- Ties an inner and an outer long bar of a vacuum gripper's frame together.
- The facing sides of the two bars are 257 mm apart and parallel. Both bars are 12 mm thick and 70 high.
- Each bar has one 9 mm hole for an M8x30 screw, 20 mm below its top edge, in line with the other.
- Vacuum manifolds may sit on top, level with the bars' top edges. They need two M5 fixings 80 mm apart that can be shifted along the tie.
- Worst load: a quarter of a 30 kg blank in a 12 m/s² stop, 164 N, hanging 322 mm outside the inner bar.
- Oil mist; 240 a year.

Fixings that can be shifted call for a slot, and 240 short pieces a year do not justify milling one. I take stock 40 x 40 profile with 8 mm slots in 6063-T6 and saw it to 257 mm.

The profile's core lies 20 mm below its top face. With the screws in the core, the top therefore comes level with the bars. The core is tapped M8 for 22 mm at both ends. The screws pass 12 mm of bar and engage 18 mm.

One screw at each end is enough, because the square end face bears on the bar. The load tips the joint with 164 x 0.322 = 53 N m. Across the 20 mm from the screw to the profile's edge this asks 2.6 kN, far below the clamping force of an M8. The upper slot takes the M5 slot nuts for a manifold.

The part in build123d (millimetres):

```python
"""Cross bar."""

import math
from build123d import *

STANDING = (Align.CENTER, Align.CENTER, Align.MIN)
HERE = Location()
OVER = Rot(180, 0, 0)
CUT = Mode.SUBTRACT
TAP_DRILL = {3: 2.5, 4: 3.3, 5: 4.2, 6: 5, 8: 6.8, 10: 8.5, 12: 10.2}
BAR_T = 12
FRAME_Y = 355
SPINE_Y = 80
CROSS_W = 40
CROSS_THREAD = 22
CROSS_L = FRAME_Y - BAR_T - SPINE_Y - BAR_T / 2


def span(size):
    return size if isinstance(size, tuple) else (-size / 2, size / 2)


def prism(sketch, z, on=HERE, mode=Mode.ADD):
    extrude(on * Pos(0, 0, z[0]) * sketch, amount=z[1] - z[0], dir=Plane(on).z_dir, mode=mode)


def outline(points, r=0):
    """A sketch through the points; r rounds every corner, or is a radius for each."""
    radii = r if isinstance(r, list) else [r] * len(points)
    stops = [(Vector(p), radius) for p, radius in zip(points, radii)]
    if sum(a[0] * b[1] - a[1] * b[0] for a, b in zip(points, points[1:] + points[:1])) < 0:
        stops.reverse()
    arcs = []
    for (before, _), (p, radius), (after, _) in zip(stops[-1:] + stops, stops, stops[1:] + stops[:1]):
        a, b = (before - p).normalized(), (after - p).normalized()
        half = math.radians(a.get_angle(b)) / 2
        run = radius / math.tan(half)
        arcs.append([p + a * run, p + (a + b).normalized() * (radius / math.sin(half) - radius), p + b * run] if radius else [p])
    with BuildSketch() as sketch:
        with BuildLine():
            for arc, following in zip(arcs, arcs[1:] + arcs[:1]):
                if len(arc) == 3:
                    ThreePointArc(*arc)
                Line(arc[-1], following[0])
        make_face()
    return sketch.sketch


def boss(d, z, points=((0, 0),), on=HERE, mode=Mode.ADD):
    with Locations(*[on * Pos(x, y, z[0]) for x, y in points]):
        Cylinder(d / 2, z[1] - z[0], align=STANDING, mode=mode)


def holes(d, z, points=((0, 0),), on=HERE):
    boss(d, z, points, on, CUT)


def profile_section():
    """Profile 40 x 40 with four slots 8."""
    half = CROSS_W / 2
    flank = [(half, 2 - half), (half, -4), (half - 4, -4), (half - 4, -10), (half - 7, -10), (half - 12, -5)]
    side = flank + [(x, -y) for x, y in flank[::-1]]
    return [(x * c - y * s, x * s + y * c) for c, s in ((1, 0), (0, 1), (-1, 0), (0, -1)) for x, y in side]


with BuildPart() as bar:
    prism(outline(profile_section()), span(CROSS_L))
    holes(TAP_DRILL[8], span(CROSS_L))
    for end in (HERE, OVER):
        holes(8, (CROSS_L / 2 - CROSS_THREAD, CROSS_L / 2), on=end)

result = bar.part
```
